Please design the tube in which the larger displacer of our cold head runs. Its bore is 70 mm. The upper end is at room temperature, the lower at about 80 K, and every watt that leaks down the tube is lost from the refrigerator.

It stands between two shoulders 139 mm apart. A copper station surrounds the lowest 30 mm and a steel flange the top 10 mm. Both sockets will be bored 0.1 mm larger than the outside diameter you choose.

Inside is helium, at up to 27 bar when the relief valve opens; outside is high vacuum. Keep a factor of at least 1.5 against yield. A PTFE seal, 70 mm across, is lowered in through a 70.6 mm mouth in the flange. It then slides 24 mm, 72 times a minute, for 12,000 hours. At its highest it is 4 mm below the upper shoulder. We build 300 a year.

The wall has to hold pressure and yet conduct little heat. Stainless 304 conducts poorly, brazes well and suits the vacuum.

I make the wall 1 mm. At 27 bar it carries 2.7 × 35.5 / 1 = 96 MPa; annealed 304 yields at about 205, a factor of 2.1. Half the wall would carry 190 MPa and miss the factor of 1.5. Over the 99 mm between the sockets, 1 mm leaks about 12 W/(m·K) × 0.000223 m² × 220 K / 0.099 m = 6 W, and a thicker wall would leak in proportion.

The tube is turned from thick drawn tube, because the braze gap is only 0.05 mm a side and drawn surfaces aren't that true. The bore is honed after brazing, so that the furnace can't spoil the seal's track.

At the top the bore opens to 71 mm in a 20° cone, 1.4 mm long. It leads the seal in, and ends 2.6 mm above the seal's highest position.

CAD program (build123d, mm):

```python
"""First cylinder."""

from math import radians, tan
from build123d import *

LEAD_ANGLE = 30
NECK_Z = 396
FLANGE_T = 13
SPIGOT_H = 5
BORE_1 = 70
TUBE_T = 1
STATION_1_Z = 250
STATION_FLOOR = 12
LEAD_IN = 3
FOOT_Z = NECK_Z + FLANGE_T
TUBE_1_Z = STATION_1_Z + STATION_FLOOR
TUBE_1_L = FOOT_Z - SPIGOT_H - LEAD_IN - TUBE_1_Z


def disc(d, z0, z1, mode=Mode.ADD):
    with Locations((0, 0, (z0 + z1) / 2)):
        Cylinder(d / 2, abs(z1 - z0), mode=mode)


def bore(d, z0, z1, at=((0, 0),)):
    with Locations(*at):
        disc(d, z0, z1, Mode.SUBTRACT)


def turned(*points, mode=Mode.ADD):
    """Revolves a half section of (diameter, z) points."""
    with BuildSketch(Plane.XZ, mode=Mode.PRIVATE) as half:
        Polygon(*[(d / 2, z) for d, z in points], align=None)
    add(revolve(half.sketch, Axis.Z, mode=Mode.PRIVATE), mode=mode)


def lead_in(d, z, size=1, way=-1, angle=LEAD_ANGLE):
    root = z + way * size / tan(radians(angle))
    turned((0, z), (0, root), (d, root), (d + 2 * size, z), mode=Mode.SUBTRACT)


def make_tube(outside, inside, length):
    with BuildPart() as p:
        disc(outside, 0, length)
        if inside:
            bore(inside, 0, length)
    return p.part


d = BORE_1
length = TUBE_1_L

with BuildPart() as p:
    add(make_tube(d + 2 * TUBE_T, d, length))
    lead_in(d, length, TUBE_T / 2, angle=20)

result = p.part
```
